Inside a gas-filled switch, the rear end of the shaft needs a bearing support that also stops its rotation; it stands on two resin pillars, 20 mm below the shaft's axis and from 31 mm outward, with M8 threads 44 mm to either side, one of them earthed. Measured along the shaft from the line of those threads, a flanged bush, 23 mm outside and 16.5 mm long with a 30 x 1.5 mm flange, points rearward from 0, a sprung ball pushes on a face at 18 mm with 67 N and must find a path to earth there, and the shaft's end comes as near as 23 mm in front. A 10 mm pin, 16 mm in front, crosses the shaft's 28 mm hub, reaches 36 mm from the axis and must stop at 30° above level on both sides against 75 N m, in 600 switches a year.

I put the bush and both stops in one block, because their forces then cancel inside it. The pin pushes on a cheek with about 75 / 0.022 = 3.4 kN, and the journal pushes back through the bush. The screws hold the torque, and the tilt from the pin lying ahead of the bush.

The cheeks slope at 30° and lie 5 mm below the pin's centreline, so the pin meets them along some 14 mm of its side and not on an edge.

Aluminium 6061-T6 mills quickly and carries the ball's earth connection to the screws. The bush's bore is blind, 18 mm deep, and its 4 mm floor takes the ball. A 32 mm recess in front clears the bush's flange by 1 mm and the hub by 2 mm all round.

The ears are 12 mm thick. A 9 mm radius joins them to the body and ends just short of a 13 mm washer. The block is 44 mm long, which leaves 1 mm to the shaft at its nearest.

The model, in build123d:

```python
"""Bearing bridge. Carries the rear bush; the stop pin swings between its two cheeks. The bush's flange lies on x = 0."""

from math import dist, radians, sin, tan
from build123d import *

STEP = 60  # degrees from closed to open, and from open to earthed
CONTACT_GRIP = 12
BUSH_D = 23
BUSH_CHAMFER = 1.7
STOP_D = 10
BRIDGE_SPAN = 108
BRIDGE_SCREW_Y = 44
BRIDGE_L, BRIDGE_W, BRIDGE_HALF = 44, 56, 20
BRIDGE_RECESS_D, BRIDGE_BORE_L, BRIDGE_ROOT = 32, 18, 9
CHEEK_APEX_H = -STOP_D / 2 / sin(radians(STEP))
CLEAR = {4: 4.5, 6: 6.6, 8: 9}


def outline(points, plane=Plane.XY):
    """A closed sketch through (u, v) or (u, v, corner radius)."""
    with BuildSketch(plane) as sketch:
        with BuildLine():
            Polyline(*[p[:2] for p in points], close=True)
        make_face()
        for radius in sorted({p[2] for p in points if len(p) == 3}):
            corners = [p[:2] for p in points if p[2:] == (radius,)]
            fillet([v for v in sketch.vertices() if any(dist((v.X, v.Y), p) < 0.01 for p in corners)], radius)
    return sketch.sketch


def both(places):
    return [side * place for place in places for side in (-1, 1)]


ON_BASE = (Align.CENTER, Align.CENTER, Align.MIN)


def rearward(x, y=0, h=0):
    """The piece's z points to +x, its y up."""
    return Plane((x, y, h), x_dir=(0, 1, 0), z_dir=(1, 0, 0)).location


def forward(x, y=0, h=0):
    """The piece's z points to -x, its y up."""
    return Plane((x, y, h), x_dir=(0, -1, 0), z_dir=(-1, 0, 0)).location


ear, side = CONTACT_GRIP - BRIDGE_HALF, BRIDGE_W / 2
rise = CHEEK_APEX_H + BRIDGE_W / tan(radians(STEP))
with BuildPart() as part:
    extrude(outline([(-BRIDGE_SPAN / 2, -BRIDGE_HALF), (BRIDGE_SPAN / 2, -BRIDGE_HALF), (BRIDGE_SPAN / 2, ear, 2), (side, ear, BRIDGE_ROOT), (side, BRIDGE_HALF, 4),
                     (-side, BRIDGE_HALF, 4), (-side, ear, BRIDGE_ROOT), (-BRIDGE_SPAN / 2, ear, 2)], Plane.YZ), amount=BRIDGE_L / 2, both=True)
    extrude(outline([(0, CHEEK_APEX_H), (BRIDGE_W, rise), (-BRIDGE_W, rise)], Plane.YZ), amount=BRIDGE_L, dir=(-1, 0, 0), mode=Mode.SUBTRACT)
    with Locations(forward(-BRIDGE_L / 2)):
        CounterBoreHole(BUSH_D / 2, BRIDGE_RECESS_D / 2, BRIDGE_L / 2, BRIDGE_L / 2 + BRIDGE_BORE_L)
    with Locations(rearward(0)):  # clears the bend under the bush's flange
        Cone(BUSH_D / 2 + BUSH_CHAMFER, BUSH_D / 2, BUSH_CHAMFER, align=ON_BASE, mode=Mode.SUBTRACT)
    with Locations(*[(0, y, 0) for y in both([BRIDGE_SCREW_Y])]):
        Hole(CLEAR[8] / 2)

result = part.part
```
